A robot's hollow cast arm has three openings left from casting. Each needs a lid that keeps sacks and product from catching in it and can be removed for inspection. A larger window near the shoulder stays open, so the lid needn't seal the hollow.

From the centre of each opening:
- Opening 44 × 62 mm, corner radius 16 mm.
- Round it a flat milled seat, 70 × 92 mm, corner radius 8 mm, sunk at least 3 mm below the middle of the cast surface.
- Four M4 threads at (±27, ±38) mm.
- The lid itself should not stand out of the arm.
- No pressure or load; there is nothing electrical behind it.
- 900 a year, for painted machines in dusty halls.

With no load and nothing sensitive behind it, a flat 2 mm plate in S235 does the job without a gasket. It lies below the surrounding skin, in a seat at least 3 mm deep at its middle.

The plate is 68 × 90 mm with 7 mm corners. That leaves 1 mm all round in the seat, enough for paint on both parts, and overlaps the opening by 12 mm at the sides and 14 mm at the ends. Four 4.5 mm holes take the M4 screws.

One shape serves all three openings. It is laser cut, tumbled and powder coated; a pressed lid would need a tool and gain nothing here.

The part in FreeCAD (millimetres):

```python
"""Arm cover."""

import FreeCAD as App
import Part
from FreeCAD import Vector

M4_CLEAR = 4.5  # clearance hole


def corners(w, h):
    return [(i * w / 2, j * h / 2) for i, j in ((1, 1), (-1, 1), (-1, -1), (1, -1))]


ARM_COVER = (68, 90, 7)
ARM_COVER_SCREWS = corners(54, 76)
COVER_T = 2


def plate(w, h, r, thick):
    """A flat piece cut from sheet."""
    piece = Part.makeBox(w, h, thick, Vector(-w / 2, -h / 2, 0))
    upright = [e for e in piece.Edges
               if abs(e.BoundBox.ZLength - thick) < 0.01
               and e.BoundBox.XLength < 0.01 and e.BoundBox.YLength < 0.01]
    return piece.makeFillet(r, upright)


def rounds(d, points, thick):
    return [Part.makeCylinder(d / 2, thick + 2, Vector(x, y, -1)) for x, y in points]


result = plate(*ARM_COVER, COVER_T)
for hole in rounds(M4_CLEAR, ARM_COVER_SCREWS, COVER_T):
    result = result.cut(hole)
Part.show(result)
```
